Valves and a circuit board ride in a sheet-metal box on a robot's carriage, and this piece closes the box's upright front. The mouth measures 318 x 211 mm outside. Its two short sides have lips turned 20 mm inward, with M4 nuts 149 mm to each side of the middle and 93.5 mm above and below it; the long sides end as plain 2 mm edges. The carriage accelerates at 14 m/s², and service staff take the lid off with a hex key. Plan for 200 a year in a dry, warm moulding shop.

The mouth is flat and has lips to screw to, so a flat sheet closes it without any fold. I laser-cut it from 2 mm DC01 to the box's own outline, 318 x 211 mm, with 3 mm corners, and powder coat it.

The lid weighs 318 x 211 x 2 x 7.85 x 10⁻⁶ = 1.05 kg. At 14 m/s² that is 15 N over four M4 screws, which is nothing to them. The 2 mm thickness is there for flatness: the long edges have no lip behind them, and the sheet must lie on them unaided over 298 mm between screws.

Four 4.5 mm holes sit near the corners. The pattern is symmetrical, so the lid can't be put on the wrong way round.

The part in CadQuery (millimetres):

```python
"""Junction lid."""

import cadquery as cq

THIN = 2
LIP = 20
CLEARANCE = {3: 3.4, 4: 4.5, 5: 5.5, 6: 6.6, 8: 9, 10: 11, 12: 13.5}
JUNCTION_X, JUNCTION_Z = (184, 502), (425, 636)


def extent(ends):
    return ends[-1] - ends[0]


lid = (
    cq.Workplane("XY")
    .box(extent(JUNCTION_X), extent(JUNCTION_Z), THIN, centered=(True, True, False))
    .edges("|Z")
    .fillet(3)
    .faces(">Z")
    .workplane()
    .rarray(extent(JUNCTION_X) - LIP, extent(JUNCTION_Z) - 24, 2, 2)
    .hole(CLEARANCE[4])
)

result = lid
```
